In an air gripper this piston and its rod drive two levers. From the rear face: a 25 × 20 × 2.8 mm lip seal rides near the rear, followed by a ring magnet, 24 × 19 × 3 mm, and a soft bumper, 22 × 13 × 1.5 mm. The body offers a 25 mm bore and a 14 mm rod hole, whose seal sweeps the rod from 11.5 to 21.7 mm. A 4 mm roller, 11.8 mm long, crosses the rod at 35.6 mm; two lever forks ride on it side by side, 6 mm wide together. The stroke is 7.2 mm, 180 times a minute out and back, with up to 344 N. It must be possible to turn the piston to the right angle from behind during assembly. Yearly need: 10,000.

Head and rod must run true to each other, so I turn them as one piece in one chucking. 6061-T6 keeps the moving mass low. Hard anodising resists wear, and the rod is polished for its seal.

- The head is 24.85 mm across, with 1 mm lands either side of a 3 mm seal groove.
- An 18.9 mm hub carries the magnet, and a 13 mm neck in front holds the bumper.
- The rod is 13.9 mm. A 6.3 mm slot in its tip takes the forks with 0.15 mm on each side. It starts 28.6 mm from the rear, so the rod seal stays clear of it in use.
- The roller slips through one cheek at 4.01 mm and presses into the other at 3.98 mm against a floor, so pressing does not close the slot.
- The cheeks see 344 / (4 × 4.3) = 20 MPa.
- A 12 × 6 mm pocket in the rear face, in line with the slot, takes the assembly key.

CAD program (FreeCAD, mm):

```python
"""Piston. Piston and rod in one. Origin: the middle of its rear face."""

import math
import FreeCAD as App
import Part
from FreeCAD import Vector

EDGE = 0.3  # edge break and lead-in
SEAL_LEAD = 20  # angle of the cones that lead the seals into the bore and onto the rod, ISO 3601-2
SEAL_GROOVE_W = 3
POCKET_W = 6.3
REAM_STOCK = 0.2
PISTON_D, PISTON_LAND, PISTON_GROOVE_D = 24.85, 1, 20
KEY_L, KEY_W, KEY_H = 12, 6, 4  # pocket in line with the rod's slot, by which the piston is held and clocked as it goes in
HUB_D, HUB_L = 18.9, 3
BUMPER_BORE = 13
BUMPER_T = 1.5
ROD_D, ROD_NOSE, ROD_LEAD, ROD_SLOT_L, ROD_SLOT_LEAD = 13.9, 4.5, 0.6, 11.5, 0.8
ROLLER_D = 4
ROLLER_L = 11.8
ROLLER_AT = 35.6
ROLLER_EASY, ROLLER_TIGHT = 4.01, 3.98  # it slips through one cheek, and is pressed onto a floor in the one that lies on the anvil
ROLLER_SINK, ROLLER_RUN_OUT, ROLLER_VENT = 5, 0.5, 1.6
ROD_LEAD_L = ROD_LEAD / math.tan(math.radians(SEAL_LEAD))
HEAD_L = 2 * PISTON_LAND + SEAL_GROOVE_W
PISTON_L = ROLLER_AT + ROD_NOSE
ROLLER_FLOOR = (ROD_D + ROLLER_L) / 2
CLEAR = 1  # the roller's cutter runs this far past the rod on both sides


def pilot(d):
    """The stock drill that goes ahead of a reamer."""
    return round(d - REAM_STOCK, 1)


def polygon_face(points):
    """A flat face with these corners."""
    return Part.Face(Part.makePolygon(points + points[:1]))


# turned body: radius and z of each corner
hub_end = HEAD_L + HUB_L
profile = [
    (0, 0),
    (PISTON_D / 2 - EDGE, 0),
    (PISTON_D / 2, -EDGE),
    # groove for seal
    (PISTON_D / 2, -PISTON_LAND),
    (PISTON_GROOVE_D / 2, -PISTON_LAND),
    (PISTON_GROOVE_D / 2, -PISTON_LAND - SEAL_GROOVE_W),
    (PISTON_D / 2, -PISTON_LAND - SEAL_GROOVE_W),
    (PISTON_D / 2, -HEAD_L + EDGE),
    (PISTON_D / 2 - EDGE, -HEAD_L),
    # hub
    (HUB_D / 2, -HEAD_L),
    (HUB_D / 2, -hub_end + EDGE),
    (HUB_D / 2 - EDGE, -hub_end),
    # groove for bumper
    (BUMPER_BORE / 2, -hub_end),
    (BUMPER_BORE / 2, -hub_end - BUMPER_T),
    # rod, with a shallow lead-in for its seal
    (ROD_D / 2, -hub_end - BUMPER_T),
    (ROD_D / 2, ROD_LEAD_L - PISTON_L),
    (ROD_D / 2 - ROD_LEAD, -PISTON_L),
    (0, -PISTON_L),
]
piston = polygon_face([Vector(r, 0, z) for r, z in profile]).revolve(Vector(0, 0, 0), Vector(0, 0, 1), 360)

# slot for the two forks, with its lead-in
half = POCKET_W / 2
slot = polygon_face([
    Vector(-ROD_D, y, z) for y, z in (
        (half, ROD_SLOT_L - PISTON_L),
        (half, ROD_SLOT_LEAD - PISTON_L),
        (half + ROD_SLOT_LEAD, -PISTON_L),
        (-half - ROD_SLOT_LEAD, -PISTON_L),
        (-half, ROD_SLOT_LEAD - PISTON_L),
        (-half, ROD_SLOT_L - PISTON_L),
    )
]).extrude(Vector(2 * ROD_D, 0, 0))
piston = piston.cut(slot)

# stepped seat of the roller: radius and depth of each corner
seat = [
    (0, -CLEAR),
    (ROLLER_SINK / 2 + CLEAR, -CLEAR),
    (ROLLER_EASY / 2, (ROLLER_SINK - ROLLER_EASY) / 2),
    (ROLLER_EASY / 2, ROD_D / 2),
    (ROLLER_TIGHT / 2, ROD_D / 2),
    (ROLLER_TIGHT / 2, ROLLER_FLOOR - ROLLER_RUN_OUT),
    (pilot(ROLLER_D) / 2, ROLLER_FLOOR - ROLLER_RUN_OUT),
    (pilot(ROLLER_D) / 2, ROLLER_FLOOR),
    (ROLLER_VENT / 2, ROLLER_FLOOR),
    (ROLLER_VENT / 2, ROD_D + CLEAR),
    (0, ROD_D + CLEAR),
]
seat_face = polygon_face([Vector(r, depth - ROD_D / 2, -ROLLER_AT) for r, depth in seat])
piston = piston.cut(seat_face.revolve(Vector(0, 0, -ROLLER_AT), Vector(0, 1, 0), 360))

# key pocket
r = KEY_W / 2
x = KEY_L / 2 - r
outline = Part.Wire([
    Part.LineSegment(Vector(-x, -r, 0), Vector(x, -r, 0)).toShape(),
    Part.Arc(Vector(x, -r, 0), Vector(x + r, 0, 0), Vector(x, r, 0)).toShape(),
    Part.LineSegment(Vector(x, r, 0), Vector(-x, r, 0)).toShape(),
    Part.Arc(Vector(-x, r, 0), Vector(-x - r, 0, 0), Vector(-x, -r, 0)).toShape(),
])
piston = piston.cut(Part.Face(outline).extrude(Vector(0, 0, -KEY_H)))
rim = [e for e in piston.Edges if e.BoundBox.ZMin > -0.001 and e.BoundBox.XMax < KEY_L / 2 + 1]
piston = piston.makeChamfer(EDGE, rim)

result = piston
Part.show(result)
```
